Datum: screw axis, in the face that bears on the table's body; "out" is toward the motor.
- Job: closes the body's drive end, holds the screw's thrust bearings and carries the motor mount.
- Bearings: two, 26 mm outside, 8 wide, from 1.5 to 17.5 out. A retainer presses on them with 4 kN, through M3 at (±17.5, ±4). A 20 mm locknut lies 20.5 to 26 out.
- Body: 95 wide, underside 23 below the axis; 4 mm dowels (±25, −17), M4 (±42.5, +9.8), M5 (±34.5, −16). Nut slots, 8 high and 5 deep, open at its sides at −16.5 and +1.
- Motor mount: seat 24 out, 28.46 mm spigot 2 long, M5 at (±23, ±8).
- Cover: arch of 20.5 mm outside radius about the axis; 2 mm dowels (±18.3, +12).
- Strips end 14 above the axis: pins ±29, M2.5 at ±18.4 and ±37, 8 out.
- End stops: M4 at (±29, +4), 3 kN each.
- Thrust 883 N both ways. 800 a year.

The screw runs true only if the bearing seat is square to the body and in the right place. The block is therefore milled from 6061-T6 bar, with the 26 mm seat, the dowel holes and the bearing face made in one set-up.

A 12 mm flange covers the body's end. A boss 57 mm wide adds the other 12 mm, only where bearings and motor mount need depth. The outer rings stop on a shoulder 2 mm thick with a 22 mm bore. Clamping and thrust together shear it at about 4,900 / (π × 25 × 2) = 31 MPa. Behind it, a 25 mm recess gives the locknut room, and a 28.5 mm one centres the mount.

The right dowel enters a round hole and the left one a slot, which takes up the error in their distance. The flange is cut back beside the side slots, so nuts slide in with the block fitted. Its underside stays 1 mm above the body's, so only the body touches the bed.

The part in CadQuery (millimetres):

```python
"""Drive block. The origin lies 23 mm below the brief's datum, level with the body's underside; z is up, and out is -y."""

import cadquery as cq

HALF_W = 47.5
BODY_TOP = 37
AXIS_Z = 23
SIDES = (-1, 1)
PITCH = {2.5: 0.45, 3: 0.5, 4: 0.7, 5: 0.8}
CLEAR = {2.5: 2.9, 3: 3.4, 4: 4.5, 5: 5.5}
COUNTERBORE = {3: 6, 4: 7.5, 5: 9.5}
RUN_OUT = 1.6  # pitches of core hole under a blind thread
REAM_STOCK, REAM_RUN_OUT = 0.2, 0.6
LEAD_IN = 0.3
DOWEL_SLOT, DOWEL_SLOT_PLAY = 0.6, 0.02  # the left dowel of a pair enters a slot: its straight length, and its width over the dowel's size
RAIL_X = 29
END_PIN_D = 4
END_PIN_X = 25
END_PIN_Z = 6
END_PIN_HOLE = 5.5
END_T, END_BOTTOM, END_CORNER = 12, 1, 0.8
NOTCH_X, FOOT_TOP, NOTCH_LOW, NOTCH_HIGH = 42.3, 11.5, 19.3, 28.3  # T-nuts slide in beside the foot and through the notch
END_SCREWS = ((4, 42.5, 32.8, 4.2, 10), (5, 34.5, 7, 5.5, 11.5))  # thread, x, z, counterbore depth, tapped depth
BOSS_W, BOSS_L, BOSS_CORNER, ARCH_ROOT = 57, 12, 2, 4.5
PILOT_D, PILOT_DEPTH = 28.5, 2.5  # centres the motor mount
NUT_ROOM_D, NUT_ROOM_DEPTH, SHOULDER_D = 25, 4.5, 22
ARCH_R = 20.5
COVER_PIN_D = 2
COVER_PIN_X = 18.3
COVER_PIN_Z = 35
COVER_PIN_HOLE = 5
COVER_PIN_SINK = 0.5
THRUST_D = 26
THRUST_W = 8
THRUST_Y = -1.5
THRUST_END = THRUST_Y - 2 * THRUST_W
RETAINER_SCREW_X, RETAINER_SCREW_Z, RETAINER_TAP = 17.5, 4, 8
CLAMP_Y = 8
CLAMP_SCREW_X, CLAMP_TAP = (18.4, 37), 5.2
STRIP_PIN_D = 2
STRIP_PIN_HOLE = 4.5
POST_Z = 27
STUD_TAP = 7.2
MOUNT_SCREW_X = 23
MOUNT_SCREW_Z = 8
MOUNT_TAP = 11.5
MOUNT_Y = -END_T - BOSS_L
UP = (0, 0, 1)
RIGHT = (1, 0, 0)
FRONT = (0, -1, 0)
BACK = (0, 1, 0)


def pair(x, y, z):
    return [(side * x, y, z) for side in SIDES]


def four(x, y, z, about=AXIS_Z):
    return [p for side in SIDES for p in pair(x, y, about + side * z)]


def across(y):
    """The section plane at y: sketch x is x, sketch y is z, and it looks toward the motor."""
    return cq.Workplane("XZ", origin=(0, y, 0))


def core_depth(d, depth):
    return round(depth + RUN_OUT * PITCH[d], 1)


def drill(body, points, way, d, depth, lead_in=0):
    """Holes in the face that looks that way."""
    into = -cq.Vector(way)
    for p in points:
        body = body.cut(cq.Workplane(cq.Plane(p, RIGHT, into)).circle(d / 2).extrude(depth))
        if lead_in:
            body = body.cut(cq.Workplane(obj=cq.Solid.makeCone(d / 2 + lead_in, d / 2, lead_in, cq.Vector(p), into)))
    return body


def tap(body, points, way, d, depth, lead_in=0):
    """Blind threads, with the core hole that runs on under them."""
    body = drill(body, points, way, d - PITCH[d], core_depth(d, depth))
    return drill(body, points, way, d, depth, lead_in)


def ream(body, points, way, d, depth, lead_in=LEAD_IN):
    """Blind H7 holes for dowels, with the drilled hole that runs on under them."""
    body = drill(body, points, way, d - REAM_STOCK, depth + REAM_RUN_OUT)
    return drill(body, points, way, d, depth, lead_in)


def dowel_seats(body, points, way, d, depth, lead_in=LEAD_IN):
    """For a pair of dowels: an H7 hole on the right, and on the left a slot that takes up the error in their distance."""
    left, right = points
    body = ream(body, [right], way, d, depth, lead_in)
    body = drill(body, [left], way, d - REAM_STOCK, depth + REAM_RUN_OUT)
    plane = cq.Plane(left, RIGHT, -cq.Vector(way))
    for width, deep, taper in ((d + DOWEL_SLOT_PLAY, depth, 0), (d + 2 * lead_in, lead_in, 45)):
        body = body.cut(cq.Workplane(plane).slot2D(DOWEL_SLOT + width, width).extrude(deep, taper=taper))
    return body


def drive_outline(half_w, corner, y, length):
    """The drive block's flange or boss, with the arch that carries the cover's line on."""
    arch = across(y).center(0, AXIS_Z).circle(ARCH_R).extrude(length)
    return (
        across(y)
        .center(0, (END_BOTTOM + BODY_TOP) / 2)
        .rect(2 * half_w, BODY_TOP - END_BOTTOM)
        .extrude(length)
        .edges("|Y")
        .fillet(corner)
        .union(arch)
        .edges("|Y")
        .edges(cq.selectors.BoxSelector((-ARCH_R, y - length, BODY_TOP - 0.01), (ARCH_R, y, BODY_TOP + 0.01)))
        .fillet(ARCH_ROOT)
    )


def with_foot(flange):
    """Steps a flange in beside the lower T-slots."""
    steps = (
        cq.Workplane("XY")
        .pushPoints(pair(HALF_W, -END_T / 2, 0))
        .box(2 * (HALF_W - NOTCH_X), END_T, 2 * FOOT_TOP)
    )
    return flange.cut(steps).edges("|Y").edges("<Z").fillet(END_CORNER)


def end_features(body, out):
    """What the flange has for the body, the end stops and the strips. Its inner face is y = 0, and out is the way along y in which it stands."""
    outward, inward = (0, out, 0), (0, -out, 0)
    notches = (
        cq.Workplane("XY")
        .pushPoints(pair(HALF_W, out * END_T / 2, NOTCH_LOW))
        .box(2 * (HALF_W - NOTCH_X), END_T, NOTCH_HIGH - NOTCH_LOW, centered=(True, True, False))
    )
    body = body.cut(notches)
    for d, x, z, sunk, _ in END_SCREWS:
        body = drill(body, pair(x, out * END_T, z), outward, COUNTERBORE[d], sunk)
        body = drill(body, pair(x, out * END_T, z), outward, CLEAR[d], END_T)
    body = dowel_seats(body, pair(END_PIN_X, 0, END_PIN_Z), inward, END_PIN_D, END_PIN_HOLE)
    body = tap(body, pair(RAIL_X, 0, POST_Z), inward, 4, STUD_TAP)
    body = tap(body, pair(CLAMP_SCREW_X[1], out * CLAMP_Y, BODY_TOP), UP, 2.5, CLAMP_TAP)
    return drill(body, pair(RAIL_X, out * CLAMP_Y, BODY_TOP), UP, STRIP_PIN_D, STRIP_PIN_HOLE, LEAD_IN)


block = with_foot(drive_outline(HALF_W, END_CORNER, 0, END_T))
block = block.union(drive_outline(BOSS_W / 2, BOSS_CORNER, -END_T, BOSS_L))
block = end_features(block, -1)
block = drill(block, [(0, MOUNT_Y, AXIS_Z)], FRONT, PILOT_D, PILOT_DEPTH, LEAD_IN)
block = drill(block, [(0, MOUNT_Y, AXIS_Z)], FRONT, NUT_ROOM_D, NUT_ROOM_DEPTH)
block = drill(block, [(0, MOUNT_Y, AXIS_Z)], FRONT, SHOULDER_D, -MOUNT_Y)
block = drill(block, [(0, 0, AXIS_Z)], BACK, THRUST_D, -THRUST_END, LEAD_IN)  # H7 seat of the 7000 bearings
block = tap(block, four(MOUNT_SCREW_X, MOUNT_Y, MOUNT_SCREW_Z), FRONT, 5, MOUNT_TAP)
block = tap(block, four(RETAINER_SCREW_X, 0, RETAINER_SCREW_Z), BACK, 3, RETAINER_TAP)
block = tap(block, pair(CLAMP_SCREW_X[0], -CLAMP_Y, BODY_TOP), UP, 2.5, CLAMP_TAP)
block = dowel_seats(block, pair(COVER_PIN_X, 0, COVER_PIN_Z), BACK, COVER_PIN_D, COVER_PIN_HOLE, COVER_PIN_SINK)

result = block
```
